Each finger of a robot's gripper swings on two parallel links that keep the fingertip upright. The main link has its 3 mm pins 57 mm apart; this piece is the second link. It turns on a fixed 3 mm pin in the palm, which crosses a slot 16 mm wide, and on another 3 mm pin in the fingertip. There it shares a 16 mm slot with two pushrods, each 4.8 mm thick, one on either side. The palm pins of the two links are offset by 9 mm across the hand and 5 mm along it. The main link is 6 mm wide with 7 mm eyes, and swings from 3 degrees inward to 65 degrees outward. With the finger fully open and the motor at its peak, the grip reaches about 525 N at the middle of the pad, which puts about 1200 N along this link. Eighty a year.

To keep the tip parallel, the pin distance must equal the main link's, so it is 57 mm.

The two links come closest with the finger fully open. At 65 degrees their centre lines are 9 cos 65 + 5 sin 65 = 8.3 mm apart. A bar 6 mm wide with 7 mm eyes still leaves 1.8 mm between an eye and the other bar.

At the fingertip the pushrods leave 6.4 mm, so the bar is 5.6 mm thick, with room for 0.2 mm of play at each face. In the palm it has the whole slot, so a hub 15.6 mm long holds the link central and stops it from tilting on its pin.

Milled 6061-T6 is ample. Twelve hundred newtons give 54 MPa beside the eye's hole and 71 MPa on the pin at the fingertip, and the alloy yields at about 275 MPa. Both holes are reamed to 3.05 mm, because the link turns on both pins.

CAD program (CadQuery, mm):

```python
"""Finger guide."""

import cadquery as cq

PALM_SLOT = 16
FINGER_LINK = 57
LINK_WIDTH = 6
LINK_EYE = 7
FINGER_PIN = 3
LINK_THICK = 5.6
SIDE_PLAY = 0.2
PIN_PLAY = 0.05

link = cq.Workplane("XY").box(
    FINGER_LINK, LINK_WIDTH, LINK_THICK, centered=(False, True, True)
)
end_eye = (
    cq.Workplane("XY")
    .center(FINGER_LINK, 0)
    .circle(LINK_EYE / 2)
    .extrude(LINK_THICK / 2, both=True)
)
palm_eye = (
    cq.Workplane("XY")
    .circle(LINK_EYE / 2)
    .extrude(PALM_SLOT / 2 - SIDE_PLAY, both=True)
)
pins = (
    cq.Workplane("XY")
    .pushPoints([(0, 0), (FINGER_LINK, 0)])
    .circle((FINGER_PIN + PIN_PLAY) / 2)
    .extrude(PALM_SLOT / 2, both=True)
)

result = link.union(end_eye).union(palm_eye).cut(pins)
```
